- Joins two crossed sheet handles on one side of a pair of pliers; a second one does the same opposite, on the same axis.
- Distances from the tool's mid-plane: inner cheek 4.6 to 6.6 mm, with an 8 mm hole; outer cheek 6.8 to 8.8 mm, with a 6 mm hole.
- The inner cheek turns 40° on it; the outer one is fixed to it.
- Long pins pass between the two rivets: keep 3 mm either side of the mid-plane free.
- Jaws move beside it, leaving a 12 mm round space about the axis inside the inner cheek.
- It can only be put in from between the inner cheeks, which are 9.2 mm apart.
- Load: 2,480 N across the axis, passed from one cheek to the other.
- Hot wash, 134 °C steam, oiled afterwards. Yearly need: 8,000.

The rivet enters from inside, so its head stays there: 10 mm across and 1 mm thick, ending 3.45 mm from the mid-plane. This keeps the passage for long pins open.

The inner cheek turns on a 7.95 mm shoulder. At 2.35 mm long, it is 0.35 mm longer than the cheek is thick, so rolling the end cannot lock the joint. Bearing pressure is 2,480/(7.95 × 2) = 156 MPa. The outer cheek sits on the shoulder's rim, around a 5.95 mm shank, and the hollow end is rolled over it to 8 mm.

The drilled hollow, cone included, stops just above the shoulder. The shank is solid where the cheeks shear it, at 2,480/27.8 = 89 MPa.

Cold-headed 304 stainless suits both ends: upsetting hardens the journal, while the drilled end stays soft enough to roll. It is softer than a hardened pin, so the bearing depends on its oil. A 0.2 mm chamfer leads the shoulder into the hole.

The part in FreeCAD (millimetres):

```python
"""Pivot rivet. The inner cheek turns, oiled, on the shoulder; the hollow end is rolled over the outer cheek."""

import FreeCAD as App
import Part
from FreeCAD import Vector

PLAY = 0.05  # of the rivets in their holes and slots
JAW_WIDTH = 9
SHEET = 2
SIDE_PLAY = 0.1  # on each side of a jaw
CHEEK_PLAY = 0.2  # between the cheeks of the two handles
FORK_GAP = JAW_WIDTH + 2 * SIDE_PLAY
STEP = SHEET + CHEEK_PLAY
PIVOT_HOLE = 8
PIVOT_SHOULDER = PIVOT_HOLE - PLAY
PIVOT_OUTER_HOLE = 6
PIVOT_SHANK = PIVOT_OUTER_HOLE - PLAY
PIVOT_LEAD_IN = 0.2
PIVOT_HEAD = (10, 1)
PIVOT_HEAD_PLAY = 0.15
PIVOT_ROLL = (8, 0.8)
PIVOT_BORE = 4.3
PIVOT_UNDER = FORK_GAP / 2 - PIVOT_HEAD_PLAY
PIVOT_SEAT = FORK_GAP / 2 + STEP
PIVOT_TOP = PIVOT_SEAT + SHEET
PIVOT_FLOOR = PIVOT_TOP - 0.6
PIVOT_POINT = PIVOT_FLOOR - 0.3 * PIVOT_BORE

(head_d, head_h), (roll_d, roll_h) = PIVOT_HEAD, PIVOT_ROLL
shoulder, shank, bore = PIVOT_SHOULDER / 2, PIVOT_SHANK / 2, PIVOT_BORE / 2
points = [
    Vector(x, 0, z)
    for x, z in [
        (0, PIVOT_UNDER - head_h), (head_d / 2, PIVOT_UNDER - head_h), (head_d / 2, PIVOT_UNDER),
        (shoulder, PIVOT_UNDER), (shoulder, PIVOT_SEAT - PIVOT_LEAD_IN), (shoulder - PIVOT_LEAD_IN, PIVOT_SEAT),
        (shank, PIVOT_SEAT), (shank, PIVOT_TOP),
        (roll_d / 2, PIVOT_TOP), (roll_d / 2, PIVOT_TOP + roll_h), (bore, PIVOT_TOP + roll_h),
        (bore, PIVOT_FLOOR), (0, PIVOT_POINT),
    ]
]
profile = Part.Face(Part.makePolygon(points + points[:1]))
rivet = profile.revolve(Vector(0, 0, 0), Vector(0, 0, 1), 360)
top = max(rivet.Faces, key=lambda face: face.CenterOfMass.z)
rivet = rivet.makeFillet(0.9 * roll_h, top.Edges)

result = rivet
Part.show(result)
```
